Design the tray of a slide-in battery pack for a toy quadcopter. A child pulls it out by hand, at under 10 N, and it must stay put in flight.

Datum: the bay's floor (z 0), its centre line, and the edge of its mouth (y 0, forward positive). All in mm.

- The bay is 20.0 wide at the floor and 10.25 high. Its side walls end at y 33.8, with free space beyond them. Behind the mouth it is open to the rear.
- The craft's belly lies 2.1 below the floor at the mouth.
- The pouch cell is 17 × 7 and 30 long with its protection board. It may swell by a tenth.
- The plug's flange is 6 × 4.4 × 1, with its front face at y 30.95 and its axis at z 6.55. The 4.6 × 3 nose points forward, into a socket whose face is at y 32.4. A key, 1.2 wide, hangs 0.45 under the nose and runs back to the flange. Mating pushes and pulls on the flange.
- A flat lid, 1 thick, closes the top for good.

We build 100,000 a year.

A thin open box with spring catches suits injection moulding, and ABS welds well to a lid of the same plastic. Walls are about 1.05 mm. The room inside is 17.6 × 8 mm, so a 7 mm cell that swells to 7.7 mm still fits.

The front narrows to a neck, which leaves space for a catch arm on each side. The arms reach past the bay's walls, and their barbs hook 0.5 mm behind the ends. At 8.7 mm from its root, a 1.05 mm arm strains by 1.5 × 0.5 × 1.05 / 8.7² = 1.0 %. The barbs' 40° back ramps should let go at 5 to 8 N. The plug's grip adds to that, so the whole pull is to be tested.

The plug's flange sits in a pocket that holds it both ways, so mating forces bypass the cell. A ribbed tab, 14 mm wide, hangs 4.3 mm under the belly for the fingers and also stops the pack at the mouth. The floor's edge is chamfered by 1.2 mm to help it in.

The part in FreeCAD (millimetres):

```python
"""Battery holder: the tray of the closed battery pack. The origin is the craft's: the bay's floor is at z 24.2, the edge of its mouth at y 23.5, and forward is -y."""

import math
import FreeCAD as App
import Part
from FreeCAD import Vector

BAY_HALF = 10.1
BAY_Z = 24.2
BAY_Y = (-10.3, 23.5)
CELL_ROOM_W, CELL_ROOM_H = 17.6, 8  # takes a cell 0.5 too wide, and one 0.2 too thick on 0.1 of tape that has swollen by a tenth
HOLDER_Y, HOLDER_NECK, HOLDER_EDGE, HOLDER_PLAY = (-8.5, 26.9), (7.7, -2.2), 1.2, 0.2  # the neck's half width and end; the chamfer round the floor
HOLDER_WALL, LID_T = 1.05, 1
HOLDER_HALF, HOLDER_TOP = CELL_ROOM_W / 2 + HOLDER_WALL, BAY_Z + HOLDER_WALL + CELL_ROOM_H
ROOF_Z = HOLDER_TOP + LID_T + HOLDER_PLAY
TAB_W, TAB_T, TAB_Z, TAB_RIBS = 14, 1.2, 17.8, (-5, 0, 5)  # the pull tab hangs 4.3 under the belly
ARM_TIP, ARM_H, ARM_BARB, ARM_BARB_H, ARM_RAMP = -13.6, 3.4, 0.5, 3, 40  # the holder's two catch arms let go at a pull of 5 to 8 N (friction 0.35 to 0.6)
BOARD_Z = ROOF_Z + 0.1
PLUG_W = 4.6
PLUG_H = 3
PLUG_RIM = 0.7
PLUG_DROP = 3.8
PLUG_FLANGE, PLUG_Y = 1, HOLDER_Y[0] + HOLDER_WALL  # the flange lies behind the holder's front wall


def outline(points, z):
    """A closed level wire through points (x, y)."""
    return Part.makePolygon([Vector(x, y, z) for x, y in points + points[:1]])


def block(x0, x1, y0, y1, z0, z1, draft):
    """A box that is x0 to x1 by y0 to y1 at z0, and grows by its draft toward z1."""
    grow = abs(z1 - z0) * math.tan(math.radians(draft))
    (x0, x1), (y0, y1) = sorted((x0, x1)), sorted((y0, y1))
    return tapered((z0, x0, x1, y0, y1), (z1, x0 - grow, x1 + grow, y0 - grow, y1 + grow))


def tapered(*rows):
    """A solid through level rectangles (z, x0, x1, y0, y1)."""
    wires = [outline([(x0, y0), (x1, y0), (x1, y1), (x0, y1)], z) for z, x0, x1, y0, y1 in rows]
    return Part.makeLoft(wires, True, True)


def holder_body(*rows):
    """The holder's outline, narrowed to a neck in front, through rows (z, grow)."""
    (front, rear), (neck, shoulder) = HOLDER_Y, HOLDER_NECK
    wires = []
    for z, grow in rows:
        right = [(neck + grow, front - grow), (neck + grow, shoulder - grow), (HOLDER_HALF + grow, shoulder - grow), (HOLDER_HALF + grow, rear + grow)]
        wires.append(outline(right + [(-x, y) for x, y in right[::-1]], z))
    return Part.makeLoft(wires, True, True)


def holder_room():
    """The inside of the battery holder, and the pocket that holds the plug's flange both ways."""
    floor, top, edge, axis = BAY_Z + HOLDER_WALL, HOLDER_TOP + 1, HOLDER_EDGE - 0.6 * HOLDER_WALL, BOARD_Z - PLUG_DROP
    half, low, behind = PLUG_W / 2 + PLUG_RIM + 0.05, axis - PLUG_H / 2 - PLUG_RIM, PLUG_Y + PLUG_FLANGE + 0.05
    room = holder_body((floor, -HOLDER_WALL - edge), (floor + edge, -HOLDER_WALL), (top, 0.08 - HOLDER_WALL))
    for s in (-1, 1):
        room = room.cut(block(s * (half + 0.05), s * (half + HOLDER_WALL), PLUG_Y - 1, behind + HOLDER_WALL, top + 0.5, floor - 0.5, 0.55))
        room = room.cut(block(s * 1.8, s * (half + 0.5), behind + 0.08, behind + HOLDER_WALL - 0.05, top + 0.5, floor - 0.5, 0.55))
    room = room.cut(block(-0.55, 0.55, PLUG_Y - 1, behind, low, floor - 0.5, 0.6))  # rib under the flange
    return room.fuse(block(-PLUG_W / 2 - 0.05, PLUG_W / 2 + 0.05, HOLDER_Y[0] - 1, PLUG_Y + 0.3, low + 0.15, top, 0.6))  # notch for the nose


def ramp(x):
    return (x, BAY_Y[0] - 0.1 - (x - BAY_HALF) / math.tan(math.radians(ARM_RAMP)))


(_, rear), (_, shoulder), outer = HOLDER_Y, HOLDER_NECK, HOLDER_HALF + 0.07
crest, stop, root = BAY_HALF + ARM_BARB, BAY_Y[1] + 0.2, BAY_Z + 0.5

holder = holder_body((BAY_Z, -HOLDER_EDGE), (BAY_Z + HOLDER_EDGE, 0), (HOLDER_TOP, outer - HOLDER_HALF))
holder = holder.fuse(block(-TAB_W / 2, TAB_W / 2, stop, stop + TAB_T, TAB_Z, root, 0.6))  # pull tab, which also stops on the belly's edge
for x in TAB_RIBS:
    holder = holder.fuse(tapered((TAB_Z + 0.5, x - 0.53, x + 0.53, stop + 0.5, stop + TAB_T + 0.4), (BAY_Z + HOLDER_EDGE + 0.2, x - 0.61, x + 0.61, stop + 0.5, rear - 0.1)))
holder = holder.cut(holder_room())
for s in (-1, 1):
    holder = holder.fuse(block(s * (outer - HOLDER_WALL - 0.02), s * (outer - 0.05), ARM_TIP, shoulder + 0.3, HOLDER_TOP - ARM_H, HOLDER_TOP, 0.6))  # catch arms

profile = outline([(outer - 0.2, ARM_TIP + 0.05), (crest, ramp(crest)[1] - 0.3), ramp(crest), ramp(outer - 0.2)], HOLDER_TOP)
barb = Part.Face(profile).extrude(Vector(0, 0, -ARM_BARB_H))
holder = holder.fuse(barb).fuse(barb.mirror(Vector(0, 0, 0), Vector(1, 0, 0)))

result = holder.removeSplitter()
Part.show(result)
```
